- Central body of a waterproof servo; carries motor, angle sensor and gear axes. Datum: x from body centre toward the lead end, z from the case-screw heads.
- Body 40 x 20 mm. Upper cover: joint z 25, opening 36.8 x 17.5 mm. Lower cover: joint z 6.2, lip 36.76 x 17.46 mm. Seal rings 0.6 mm.
- M2 case screws: x ±17.3, y ±7.3.
- Motor, 17 mm across: x -9.2, face z 20.2, pilot 3.98 mm, M1.6 screws y ±5.5, pinion up to z 24.4.
- Sensor, 10 mm square: x 9.5, face z 20.2, collar 4.97 mm and 1.2 mm high, 3 mm shaft up through the output bearing.
- Sensor retainer: feet against z 15.2, two M1.6 screws at x 8.2, y ±6.9.
- Output bearing, 6 mm bore: x 9.5, from z 24.6.
- Pin sleeve, 6 mm: x -1.25, shoulder z 22.6.
- Gear bush, 3 mm: x -10.1, shoulder z 28.3, inside a wheel's 5.2 mm bore.
- First wheel, 13.5 mm: x -1.25, from z 23.1.
- Lead window 6.2 x 2.8 mm, z 8.9.
- Output stall 3.43 N m.
- 5,000 a year.

The piece must hold four gear axes true, lead off the motor's heat and keep water out. I mill it from 6061-T6 and anodise it.

A 2.4 mm deck divides it: gears above, motor and sensor below. The motor's 17.1 mm bore leaves 1.45 mm of side wall, or 1.05 mm under the outer grooves, which are 0.4 mm deep. The room below it is 17.5 mm wide and leaves 1.25 mm, or 0.85 mm under the grooves.

The gear bush stands almost above the motor pinion. A bridge therefore rises over a 4 mm chamber for the motor's pilot and pinion, and carries a 4.7 mm post, which passes inside the wheel's 5.2 mm bore. Bridge and post are cut back on one side for the first wheel.

A 7 mm foot and a 5.99 mm spigot carry the output bearing's inner ring. The upper lip rises 1.9 mm into the cover with 0.02 mm of play a side. Round the lower opening, a rebate leaves 0.47 mm for the 0.6 mm seal ring. The screw holes lie outside it.

CAD program (build123d, mm):

```python
"""Middle case."""

from collections import namedtuple
from build123d import *

LENGTH, WIDTH = 40, 20
CORNER_FLAT = 2
CABLE_END_R = 4.5
LOWER_SEAM_Z = 6.2
UPPER_SEAM_Z = 25
GROOVES, GROOVE_Z, GROOVE_PITCH, GROOVE_W, GROOVE_DEPTH = 6, 9.1, 2.62, 1, 0.4
SCREW_PITCH = (34.6, 14.6)
SCREW_CLEAR_D = 2.2
LEAD_Z = 8.9
OUTPUT_X = 9.5
BACKLASH = 0.015
OUTPUT_BACKLASH = 0.01
WHEEL_3_BACKLASH = 0.025
Gear = namedtuple("Gear", "module teeth shift backlash", defaults=[BACKLASH])
MOTOR_PINION, WHEEL_1 = Gear(0.3, 9, 0.45), Gear(0.3, 44, -0.45)
PINION_2, WHEEL_3 = Gear(0.3, 12, 0.4), Gear(0.3, 47, -0.4, WHEEL_3_BACKLASH)
PINION_3, OUTPUT_WHEEL = Gear(0.5, 10, 0.4, OUTPUT_BACKLASH), Gear(0.5, 33, -0.4, OUTPUT_BACKLASH)


def centres(a, b):
    return a.module * (a.teeth + b.teeth) / 2


CENTRE_X = OUTPUT_X - centres(PINION_3, OUTPUT_WHEEL)
OUTER_X = CENTRE_X - centres(PINION_2, WHEEL_3)
MOTOR_X = CENTRE_X - centres(MOTOR_PINION, WHEEL_1)
WHEEL_2_Z = 25.2
HAT_BORE_H = 3.5
PINION_2_Z = WHEEL_2_Z + HAT_BORE_H
LEAD_IN = 0.3
SMALL_LEAD_IN = 0.15
PIN_D = 2
BUSH_BORE_D = 2.03
Bush = namedtuple("Bush", "bore d length flange_d flange_t")
PIN_SLEEVE = Bush(PIN_D, 6, 2.7, 7, 0.4)  # steel, reamed H7 for the dowel; it spreads the pin's load over three times as much aluminium
POST_BUSH = Bush(BUSH_BORE_D, 3, 2.3, 4.2, 0.4)
LOWER_BEARING_Z = 24.6
ROOM_L, ROOM_W, ROOM_CORNER, ROOM_R = 36.8, 17.5, 5.3, 3.2
LIP_PLAY = 0.02
LIP_INSIDE = 0.7
UPPER_LIP_H = 1.9
REBATE_W = 0.45
REBATE_H = 0.8
REBATE_CHAMFER = 0.12
DECK_Z, DECK_TOP_Z, LEDGE_Z, THROAT_W = 20.2, 22.6, 15.2, 10.1
OUTPUT_FOOT_D, OUTPUT_SPIGOT_D, OUTPUT_SPIGOT_Z = 7, 5.99, 27
BRIDGE_D, BRIDGE_X, BRIDGE_Z, POST_D, WHEEL_1_ROOM_D = 6.2, -9.7, 25, 4.7, 13.8
POST_Z = PINION_2_Z - POST_BUSH.flange_t
CHAMBER_D, CHAMBER_Z, POT_SEAT_H = 4, 24.6, 1.4
PILOT_UNDER, PILOT_OVER = 0.2, 0.5  # the hole for a reamer is so much narrower and deeper
WINDOW = (6.2, 2.8)
WINDOW_R = 0.8
MOTOR_BORE_D = 17.1
SMALL_SCREW_D, SMALL_CLEAR_D, SMALL_THREAD_L, SMALL_DRILL_L = 1.6, 1.8, 3.2, 4.3
MOTOR_SCREW_Y = 5.5
POT_R = 2.1
POT_COLLAR_D = 5
POT_HOLE_D = 3.3
RETAINER_SCREWS = [(8.2, y) for y in (-6.9, 6.9)]
ON_BASE = (Align.CENTER, Align.CENTER, Align.MIN)
CUT = Mode.SUBTRACT


def case_plan(inset=0):
    """The body's outline: flats at the motor end, round at the cable end."""
    with BuildSketch() as plan:
        Rectangle(LENGTH, WIDTH)
        fillet(plan.vertices().group_by(Axis.X)[-1], CABLE_END_R)
        chamfer(plan.vertices().group_by(Axis.X)[0], CORNER_FLAT)
        if inset:
            offset(amount=-inset)
    return plan.sketch


def room_plan(grow=0):
    """The room inside all three case pieces; its cut corners leave metal for the screws."""
    with BuildSketch() as plan:
        Rectangle(ROOM_L + 2 * grow, ROOM_W + 2 * grow)
        chamfer(plan.vertices(), ROOM_CORNER + grow * (2 - 2 ** 0.5))
        fillet(plan.vertices(), ROOM_R + grow)
    return plan.sketch


def bay_plan():
    """The motor's bore and the potentiometer's pocket."""
    end = OUTPUT_X + THROAT_W / 2
    with BuildSketch() as plan:
        with Locations(((MOTOR_X + end) / 2, 0)):
            RectangleRounded(end - MOTOR_X, THROAT_W, POT_R)
        with Locations((MOTOR_X, 0)):
            Circle(MOTOR_BORE_D / 2)
    return plan.sketch


def beside_wheel_1(x, d):
    """A round boss on the deck, cut back to clear the first wheel."""
    with BuildSketch() as plan:
        with Locations((x, 0)):
            Circle(d / 2)
        with Locations((CENTRE_X, 0)):
            Circle(WHEEL_1_ROOM_D / 2, mode=CUT)
    return plan.sketch


def window_plan(grow=0):
    with BuildSketch() as plan:
        RectangleRounded(WINDOW[0] + 2 * grow, WINDOW[1] + 2 * grow, WINDOW_R + grow)
    return plan.sketch


def corners():
    return GridLocations(*SCREW_PITCH, 2, 2)


def disc(x, d, z, y=0):
    """A round face at height z, to extrude as a boss or a bore."""
    with BuildSketch(Plane.XY.offset(z)) as face:
        with Locations((x, y)):
            Circle(d / 2)
    return face.sketch


def funnel(x, d, z, way, size=LEAD_IN, y=0):
    """The lead-in of a hole whose mouth lies at height z and faces up (way 1) or down (-1)."""
    with BuildPart() as cone:
        with Locations(Location((x, y, z), (90 + 90 * way, 0, 0))):
            Cone(d / 2 + size, d / 2, size, align=ON_BASE)
    return cone.part


def rebate_mouth(builder):
    """The inner edge of a case piece's lowest face, which passes over the seal."""
    return builder.faces().sort_by(Axis.Z)[0].inner_wires()[0].edges()


def level(z, plan):
    return Plane.XY.offset(z) * plan


with BuildPart() as case:
    extrude(level(LOWER_SEAM_Z, case_plan()), UPPER_SEAM_Z - LOWER_SEAM_Z)
    extrude(level(UPPER_SEAM_Z, room_plan(-LIP_PLAY)), UPPER_LIP_H)
    chamfer(case.faces().sort_by(Axis.Z)[-1].edges(), LEAD_IN)
    for k in range(GROOVES):
        extrude(level(GROOVE_Z + k * GROOVE_PITCH, case_plan() - case_plan(GROOVE_DEPTH)), GROOVE_W / 2, both=True, mode=CUT)
    # gear deck: output spigot, the bridge over the motor pinion with the post of gear 2, and the seats of bush and sleeve
    extrude(level(DECK_TOP_Z, room_plan(-LIP_INSIDE)), UPPER_SEAM_Z + UPPER_LIP_H - DECK_TOP_Z, mode=CUT)
    extrude(disc(OUTPUT_X, OUTPUT_FOOT_D, DECK_TOP_Z), LOWER_BEARING_Z - DECK_TOP_Z)
    extrude(disc(OUTPUT_X, OUTPUT_SPIGOT_D, LOWER_BEARING_Z), OUTPUT_SPIGOT_Z - LOWER_BEARING_Z)
    chamfer(case.faces().sort_by(Axis.Z)[-1].edges(), LEAD_IN)
    extrude(level(DECK_TOP_Z, beside_wheel_1(BRIDGE_X, BRIDGE_D)), BRIDGE_Z - DECK_TOP_Z)
    extrude(level(BRIDGE_Z, beside_wheel_1(OUTER_X, POST_D)), POST_Z - BRIDGE_Z)
    extrude(disc(OUTER_X, POST_BUSH.d, POST_Z), -POST_BUSH.length, mode=CUT)
    extrude(disc(OUTER_X, POST_BUSH.d - PILOT_UNDER, POST_Z), -POST_BUSH.length - PILOT_OVER, mode=CUT)
    add(funnel(OUTER_X, POST_BUSH.d, POST_Z, 1, SMALL_LEAD_IN), mode=CUT)
    extrude(disc(CENTRE_X, PIN_SLEEVE.d, DECK_Z), DECK_TOP_Z - DECK_Z, mode=CUT)
    add(funnel(CENTRE_X, PIN_SLEEVE.d, DECK_TOP_Z, 1, SMALL_LEAD_IN), mode=CUT)
    # from below: room, seal rebate, motor bore, sensor pocket
    extrude(level(LOWER_SEAM_Z, room_plan()), LEDGE_Z - LOWER_SEAM_Z, mode=CUT)
    extrude(level(LOWER_SEAM_Z, room_plan(REBATE_W)), REBATE_H, mode=CUT)
    chamfer(rebate_mouth(case), REBATE_CHAMFER)
    extrude(level(LEDGE_Z, bay_plan()), DECK_Z - LEDGE_Z, mode=CUT)
    extrude(disc(MOTOR_X, CHAMBER_D, DECK_Z), CHAMBER_Z - DECK_Z, mode=CUT)
    extrude(disc(OUTPUT_X, POT_COLLAR_D, DECK_Z), POT_SEAT_H, mode=CUT)
    extrude(disc(OUTPUT_X, POT_HOLE_D, DECK_Z), OUTPUT_SPIGOT_Z - DECK_Z, mode=CUT)
    for x, d in ((MOTOR_X, CHAMBER_D), (OUTPUT_X, POT_COLLAR_D)):
        add(funnel(x, d, DECK_Z, -1), mode=CUT)
    for side in (-1, 1):
        extrude(disc(MOTOR_X, SMALL_CLEAR_D, DECK_Z, side * MOTOR_SCREW_Y), DECK_TOP_Z - DECK_Z, mode=CUT)
    for x, y in RETAINER_SCREWS:
        extrude(disc(x, SMALL_SCREW_D, LEDGE_Z, y), SMALL_THREAD_L, mode=CUT)
        extrude(disc(x, 1.25, LEDGE_Z, y), SMALL_DRILL_L, mode=CUT)
    with Locations((0, 0, LOWER_SEAM_Z)), corners():
        Cylinder(SCREW_CLEAR_D / 2, UPPER_SEAM_Z - LOWER_SEAM_Z, align=ON_BASE, mode=CUT)
    # window for the strain relief
    extrude(Pos(LENGTH / 2, 0, LEAD_Z) * (Plane.YZ * window_plan()), -3, mode=CUT)

result = case.part
```
